Needed: 50,000 fittings a year that hang a line insulator on a tower's ball and grip its core rod. Heights are from the face where the rod enters.

- Glass-epoxy rod, 17.92 ± 0.02 mm, chamfered 1 mm, 75 mm inside; it must not be notched.
- Ball coupling, IEC 60120 size 16A: seat R23 with its top at 107 mm; side entry 14.5 to 16.1 high; slot 19.2 to 20.8; room at least 34.5 across and 20.5 high.
- A spring clip, 5.7 high, slides along the room's floor opposite the entry. It needs a throat 16 wide and 7 high, 27.8 behind the axis, an outside face at 32.5, and space inside the throat for lobes 22.2 wide.
- A rubber collar seals on the first 12 mm; its mould shuts on round metal up to 18.
- 120 kN without parting, 60 kN without set.
- Salt air, 30 years.
- Hardened steel can be cut with carbide up to about 45 HRC; harder than that, it is ground.

The seat decides the process. A room 35 mm across lies behind a 20 mm slot and rises 6 mm above the entry's roof, so no forging die can form it. I cast it in 42CrMo4 by lost wax, with a soluble core in the wax.

The head is 52 mm across, leaving 8.5 mm of wall at either side of the room. It is open at the entry, so it bends under load; I estimate a peak of 705 MPa at 60 kN against a yield of 800, to be tested.

The clip's throat lies outside the head's 26 mm radius. A boss 31 by 14 mm carries the window out to 32.5 mm, and a recess 23 mm wide takes the lobes.

The 33 mm barrel is crimped to 32.6 mm by eight dies, from 18 to 70 mm, so the rod stays whole. Two grooves near the mouth key the rubber. After hardening and galvanising, the bore is drilled 17.5 mm and reamed to 18 mm with a square-ended carbide reamer. At a yield of 800 MPa the steel is only about 300 HB, so it still cuts; a hone could not finish the bore down to the step where the rod seats.

The model, in FreeCAD:

```python
"""Socket fitting."""

from math import radians, sqrt, tan

import FreeCAD as App
import Part
from FreeCAD import Vector

BARREL_D = 33
ROD_D, ROD_IN, ROD_CHAMFER = 17.92, 75, 1  # bar ground to +-0.02; its chamfer seats on the step at the bore's bottom
BORE_D, DRILL_D, DRILL_POINT, MOUTH_CHAMFER = 18, 17.5, 140, 0.6  # bore H7
BORE_DEPTH = ROD_IN - ROD_CHAMFER + (ROD_D - DRILL_D) / 2
BORE_TIP = ROD_IN + DRILL_D / 2 / tan(radians(DRILL_POINT / 2))
GROOVES, GROOVE_W, GROOVE_D = (2.5, 7.5), 2.5, 30  # key and seal for the collar
CRIMP_FROM, CRIMP_TO, CRIMP_D, CRIMP_DIES, CRIMP_RIDGE = 18, 70, 32.6, 8, 1.5
SEAT_R = 23
RIM_R = 3
SOCKET_BARREL, HEAD_D, HEAD_LENGTH, FLOOR_T = 77, 52, 38, 8
HEAD_BACK_R, HEAD_FRONT_R, HEAD_ROOT_R, ENTRY_EDGE_R = 5, 7, 3, 1.2
SLOT_W, ROOM_D, ENTRY_H, ROOM_H, FLOOR_R = 20, 35, 16, 22, 5
FLOOR, SOCKET_LENGTH = SOCKET_BARREL + FLOOR_T, SOCKET_BARREL + HEAD_LENGTH
WINDOW_W, WINDOW_H, WINDOW_FLARE = 16, 7, 0.8  # for the clip
RECESS_W, RECESS_BACK, THROAT = 23, 24.8, 27.8  # takes the clip's lobes clear of the ball
BOSS_W, BOSS_H, BOSS_BACK, BOSS_R, BOSS_EDGE_R = 31, 14, 32.5, 4, 1.5  # round the window

ORIGIN, X, Y, Z = Vector(0, 0, 0), Vector(1, 0, 0), Vector(0, 1, 0), Vector(0, 0, 1)


def at(x, z):
    """A point on the XZ plane."""
    return Vector(x, 0, z)


def lines(*points):
    """Straight edges through these points."""
    return Part.makePolygon(list(points)).Edges


def arc(centre, start, end):
    """The short arc round a centre."""
    middle = (start - centre) + (end - centre)
    middle.normalize()
    return Part.Arc(start, centre + middle * (start - centre).Length, end).toShape()


def turned(*points):
    """Solid of revolution about Z from a polygon of (radius, height) points."""
    outline = [at(*point) for point in points]
    return Part.Face(Part.makePolygon(outline + outline[:1])).revolve(ORIGIN, Z, 360)


def along_x(edge):
    """Whether the edge is parallel to X."""
    return max(edge.BoundBox.YLength, edge.BoundBox.ZLength) < 0.1


def half_room(height):
    """Half the section that takes a ball: flat floor, upright wall, roof of the seat's radius, neck slot."""
    wall, slot = ROOM_D / 2, SLOT_W / 2
    seat = at(0, FLOOR + height - SEAT_R)
    # centres of the roundings
    eave = seat + at(wall - RIM_R, sqrt((SEAT_R - RIM_R)**2 - (wall - RIM_R)**2))
    lip = seat + at(slot + RIM_R, sqrt((SEAT_R + RIM_R)**2 - (slot + RIM_R)**2))
    corner = at(wall - FLOOR_R, FLOOR + FLOOR_R)
    # ends of the roof
    roof_low = seat + (eave - seat) * (SEAT_R / (SEAT_R - RIM_R))
    roof_high = seat + (lip - seat) * (SEAT_R / (SEAT_R + RIM_R))

    floor_end, wall_low = at(corner.x, FLOOR), at(wall, corner.z)
    wall_high, slot_low = at(wall, eave.z), at(slot, lip.z)
    edges = lines(slot_low, at(slot, SOCKET_LENGTH), at(0, SOCKET_LENGTH), at(0, FLOOR), floor_end)
    edges += [arc(corner, floor_end, wall_low)]
    edges += lines(wall_low, wall_high)
    edges += [arc(eave, wall_high, roof_low), arc(seat, roof_low, roof_high), arc(lip, roof_high, slot_low)]
    return Part.Face(Part.Wire(edges))


def socket_hollow():
    """Seat, side entry and the clip's window."""
    room = half_room(ROOM_H).revolve(ORIGIN, Z, 360)

    half_entry = half_room(ENTRY_H).rotated(ORIGIN, Z, 90).extrude(X * ROOM_D)
    entry = half_entry.fuse(half_entry.mirror(ORIGIN, Y)).removeSplitter()

    side = [(0, RECESS_W / 2), (-RECESS_BACK, RECESS_W / 2), (-THROAT, WINDOW_W / 2),
            (-ROOM_D, WINDOW_W / 2 + WINDOW_FLARE)]
    outline = [Vector(x, y, FLOOR) for x, y in side] + [Vector(x, -y, FLOOR) for x, y in reversed(side)]
    window = Part.Face(Part.makePolygon(outline + outline[:1])).extrude(Z * WINDOW_H)

    return room.fuse(entry).removeSplitter().fuse(window).removeSplitter()


def socket_body():
    """Solid barrel and hollow head."""
    barrel_r, head_r = BARREL_D / 2, HEAD_D / 2
    root = at(barrel_r + HEAD_ROOT_R, SOCKET_BARREL - HEAD_ROOT_R)
    back = at(head_r - HEAD_BACK_R, SOCKET_BARREL + HEAD_BACK_R)
    front = at(head_r - HEAD_FRONT_R, SOCKET_LENGTH - HEAD_FRONT_R)
    root_low, root_high = at(barrel_r, root.z), at(root.x, SOCKET_BARREL)
    back_low, back_high = at(back.x, SOCKET_BARREL), at(head_r, back.z)
    front_low, front_high = at(head_r, front.z), at(front.x, SOCKET_LENGTH)

    edges = lines(front_high, at(0, SOCKET_LENGTH), at(0, 0), at(barrel_r, 0), root_low)
    edges += [arc(root, root_low, root_high)]
    edges += lines(root_high, back_low)
    edges += [arc(back, back_low, back_high)]
    edges += lines(back_high, front_low)
    edges += [arc(front, front_low, front_high)]
    body = Part.Face(Part.Wire(edges)).revolve(ORIGIN, Z, 360)

    middle = FLOOR + WINDOW_H / 2
    boss = Part.makeBox(BOSS_BACK, BOSS_W, BOSS_H, Vector(-BOSS_BACK, -BOSS_W / 2, middle - BOSS_H / 2))
    boss = boss.makeFillet(BOSS_R, [e for e in boss.Edges if along_x(e)])
    body = body.fuse(boss).removeSplitter()
    # round the boss's foot and its end face
    boss_edges = [e for e in body.Edges if e.CenterOfMass.x < -ROOM_D / 2 and not along_x(e)]
    body = body.makeFillet(BOSS_EDGE_R, boss_edges)

    body = body.cut(socket_hollow()).removeSplitter()
    # where the side entry and the window come out
    entry_edges = [e for e in body.Edges
                   if e.CenterOfMass.x > ROOM_D / 2 and e.CenterOfMass.z > FLOOR - 0.1 and not along_x(e)]
    window_edges = [e for e in body.Edges
                    if e.CenterOfMass.x < -BOSS_BACK + 0.01
                    and abs(e.CenterOfMass.y) < WINDOW_W / 2 + WINDOW_FLARE
                    and abs(e.CenterOfMass.z - middle) < WINDOW_H / 2 + 0.1]
    return body.makeFillet(ENTRY_EDGE_R, entry_edges + window_edges)


body = socket_body()

bore, drill, outer = BORE_D / 2, DRILL_D / 2, BARREL_D / 2
cutters = [
    turned((0, 0), (bore + MOUTH_CHAMFER, 0), (bore, MOUTH_CHAMFER), (bore, BORE_DEPTH), (drill, BORE_DEPTH),
           (drill, ROD_IN), (0, BORE_TIP)),
    turned((outer - MOUTH_CHAMFER, 0), (outer, 0), (outer, MOUTH_CHAMFER)),
]
for z in GROOVES:
    groove_r = GROOVE_D / 2
    rim_r = groove_r + BARREL_D - GROOVE_D
    cutters.append(turned((groove_r, z), (rim_r, z), (rim_r, z + GROOVE_W), (groove_r, z + GROOVE_W)))
fitting = body
for cutter in cutters:
    fitting = fitting.cut(cutter)
fitting = fitting.removeSplitter()

crimp_length, crimp_base = CRIMP_TO - CRIMP_FROM, Vector(0, 0, CRIMP_FROM)
crimp = Part.makeCylinder(BARREL_D, crimp_length, crimp_base)
crimp = crimp.cut(Part.makeCylinder(CRIMP_D / 2, crimp_length, crimp_base))
for i in range(CRIMP_DIES):
    ridge = Part.makeBox(CRIMP_RIDGE, CRIMP_RIDGE, crimp_length,
                         Vector(outer - CRIMP_RIDGE / 2, -CRIMP_RIDGE / 2, CRIMP_FROM))
    crimp = crimp.cut(ridge.rotated(ORIGIN, Z, i * 360 / CRIMP_DIES))
fitting = fitting.cut(crimp).removeSplitter()

# the rod's squeeze and the barrel's stretch are not drawn
squeeze = Part.makeCylinder(BORE_D / 2, crimp_length, crimp_base)
squeeze = squeeze.cut(Part.makeCylinder(ROD_D / 2, crimp_length, crimp_base))
fitting = fitting.fuse(squeeze).removeSplitter()

result = fitting
Part.show(result)
```
